Two battery packs ride outside a robot's hull, inside its belt. They stand end to end on a shelf, and this part locates and connects them. They are changed in the field, without tools, in rain.

Datum: the hull plate's outer face, the shelf's top and the middle of the row.
- Packs: 127 long, 112 high, 62 thick (mm), 1.4 kg. In one end is a round socket, 7 mm deep, mid-thickness and 30 mm off mid-height. A pack may stand either way up.
- Plugs, one per pack: body 30 × 6 mm, glued in. Its face needs 2 mm to the pack, for a seal.
- A four-core lead leaves the plate 11.5 mm up, on the middle line. Two cores go to each plug, bent at 12 mm radius or more.
- M3 threads in the plate: 14 mm up at ±14; 91 mm up at −58 and −16.
- Shelf uprights lie on the plate, 3 mm thick, 22 mm high.
- A guard is held by two M4 screws from outside, 36 and 76 mm up.
- A belt support starts 116 mm up.

20 a year.

The leads decide the process. They need a curved duct inside a thin post, which a printer makes and a mill can't, so the cradle is one piece of sintered PA12.

A 5 mm back plate stands behind the packs, relieved over the shelf's uprights and opened by two windows. A lip along the top, 0.3 mm above the packs, keeps them from jumping.

The middle post is 9.4 mm thick. Two plug seats back to back, each 7.7 mm deep, would need over 15 mm. With one pack upside down, the sockets come 26 and 86 mm up, so the seats miss each other and the post can stay thin. Each pack goes in from the side, 7 mm off the post, and slides onto its plug.

A 6 mm duct brings the lead to the front plug. A 5 mm branch with 12 mm bends carries two cores past it to the rear one. Two 5 mm holes in the post's outer face take melted-in M4 inserts for the guard.

The model, in CadQuery:

```python
"""Battery cradle. X runs aft from the middle post, Y up from the shelf, Z out from the side plate."""

import math

import cadquery as cq

HULL_X, PLATE_T = 123, 5
PLATE_X = HULL_X + PLATE_T
PLATE_BOTTOM_Z = 32
SHELF_H = 25
SHELF_T = 3
SHELF_Z = PLATE_BOTTOM_Z + SHELF_T
PACK_H = 112
PACK_T = 62
PACK_GAP = 10
CRADLE_Y = 31
CONTACT_RISE = 30
CRADLE_T = 5
CRADLE_PLAY = 0.3
CRADLE_LIP = 24
CRADLE_L = 236
PACK_X, PACK_Z = PLATE_X + CRADLE_T, SHELF_Z + PACK_H / 2
CRADLE_SCREWS, FOOT_SCREWS = [(-27, 126), (15, 126)], [(CRADLE_Y + y, 49) for y in (-14, 14)]
CONTACT_D = 30
CONTACT_T = 6
CONTACT_GAP = 2
LEAD_Z = 46.5
DUCT_D = 6
BRANCH_D, BRANCH_R = 5, 12  # the duct of the rear pack's two cores, and its bends
THUMB_SCREWS_Z = (PACK_Z - 20, PACK_Z + 20)
CLEARANCE = {3: 3.4, 4: 4.5, 5: 5.5}
SUNK_HEAD = {3: 6.72, 4: 8.96, 5: 11.2}
SIDES = (-1, 1)  # front, rear


def span(x0, x1, y0, y1, height, z=0):
    """A block between its edges, rising from z."""
    return cq.Workplane("XY", origin=(x0, y0, z)).box(x1 - x0, y1 - y0, height, centered=False)


CONTACT_X = PACK_X + PACK_T / 2


def branch_way():
    """In the cradle's post: from the packs' lead, past the front pack's plug, to the middle of the rear pack's."""
    lead, plug, middle, out = LEAD_Z - SHELF_Z, PACK_H / 2 + CONTACT_RISE, CONTACT_X - PLATE_X, SHELF_T + BRANCH_R
    corner = plug - middle + out
    setback = BRANCH_R * math.tan(math.radians(45 / 2))
    rise = setback * math.sin(math.radians(45))
    return (
        cq.Workplane("YZ")
        .moveTo(lead, 0)
        .lineTo(lead, out - BRANCH_R)
        .tangentArcPoint((lead + BRANCH_R, out), relative=False)
        .lineTo(corner - setback, out)
        .tangentArcPoint((corner + rise, out + rise), relative=False)
        .lineTo(plug, middle)
        .wire()
    )


end, top, post = CRADLE_L / 2, PACK_H + CRADLE_PLAY, PACK_GAP / 2 - CRADLE_PLAY
middle, lead = CONTACT_X - PLATE_X, LEAD_Z - SHELF_Z

window = span(18, end - 10, SHELF_H + 4, 82, CRADLE_T).edges("|Z").fillet(8)
cradle = (
    span(-end, end, 0, top + 2, CRADLE_T)
    .cut(window)
    .cut(window.mirror("YZ"))
    .cut(span(-end, end, 0, SHELF_H - SHELF_T + 0.5, SHELF_T))  # over the shelves' uprights
    .union(span(-end, end, top, top + 2, CRADLE_LIP))
)

# middle post, with the seats of the plugs and the ducts of their lead
cradle = cradle.union(span(-post, post, 0, PACK_H, PACK_T - 0.2, z=CRADLE_T))
for s in SIDES:
    seat = (
        cq.Workplane("YZ", origin=(s * post, PACK_H / 2 + s * CONTACT_RISE, middle))
        .circle((CONTACT_D + 0.2) / 2)
        .extrude(-s * (CONTACT_GAP + CONTACT_T - CRADLE_PLAY))
    )
    cradle = cradle.cut(seat)
cradle = cradle.cut(cq.Workplane("XY", origin=(0, lead, 0)).circle(DUCT_D / 2).extrude(middle))
cradle = cradle.cut(cq.Workplane("XY", origin=(0, lead, 0)).circle(BRANCH_D / 2).sweep(branch_way()))

cradle = (
    cradle.copyWorkplane(cq.Workplane("XY", origin=(0, 0, CRADLE_T)))
    .pushPoints([(y - CRADLE_Y, z - SHELF_Z) for y, z in CRADLE_SCREWS + FOOT_SCREWS])
    .cskHole(CLEARANCE[3], SUNK_HEAD[3], 90, depth=CRADLE_T)
    .copyWorkplane(cq.Workplane("XY", origin=(0, 0, CRADLE_T + PACK_T)))
    .pushPoints([(0, z - SHELF_Z) for z in THUMB_SCREWS_Z])
    .hole(5, depth=10)
)

result = cradle
```
